A robot's neck ends in a hollow ball of 42 mm radius with a 2 mm wall, and each side of it has a window through which a screwdriver reaches the nodding joint. The window is 32 x 21 mm with round ends, and a rebate 2 mm wide and 1.1 mm deep runs round it on the outside; this part closes it against children's fingers and comes off for service. The head's shell sweeps over the ball only 1.2 mm away, so nothing may stand proud. With two windows per robot, 120 are needed a year.

Nothing may project, so the hatch is a patch of the same ball, 42 mm in radius outside and 2 mm thick. Its middle fills the window. A lip round it lies in the rebate, so a finger presses the lip onto the ball's wall and cannot push the hatch in.

The lip is 1.0 mm thick in a 1.1 mm rebate. The last 0.1 mm is for thin peelable tape, which holds the hatch without a screw or a catch and lets a fitter lift it off. Both outlines are 0.3 mm smaller than their openings all round, to allow for paint and printing.

A small double-curved piece with a step is simple to print in PA12 powder. It is smoothed and painted.

The model, in CadQuery:

```python
"""Cup hatch."""

import cadquery as cq

CUP_R = 42
CUP_WALL, CUP_HATCH, CUP_REBATE = 2, (32, 21), (2, 1.1)


def ball(radius):
    """A sphere with its seam on the +y side, clear of the hatch."""
    return cq.Workplane("XY").sphere(radius).rotate((0, 0, 0), (0, 0, 1), 90)


def cup_hatch(play, under):
    """A patch of the ball on its +x side, with a lip that lies in a rebate."""
    (width, height), (lip, depth) = CUP_HATCH, CUP_REBATE
    plug = cq.Workplane("YZ").slot2D(width - play, height - play).extrude(CUP_R + 1)
    return (
        cq.Workplane("YZ")
        .slot2D(width + 2 * lip - play, height + 2 * lip - play)
        .extrude(CUP_R + 1)
        .cut(ball(CUP_R - depth + under))
        .union(plug)
    )


result = ball(CUP_R).cut(ball(CUP_R - CUP_WALL)).intersect(cup_hatch(0.6, 0.1))
```
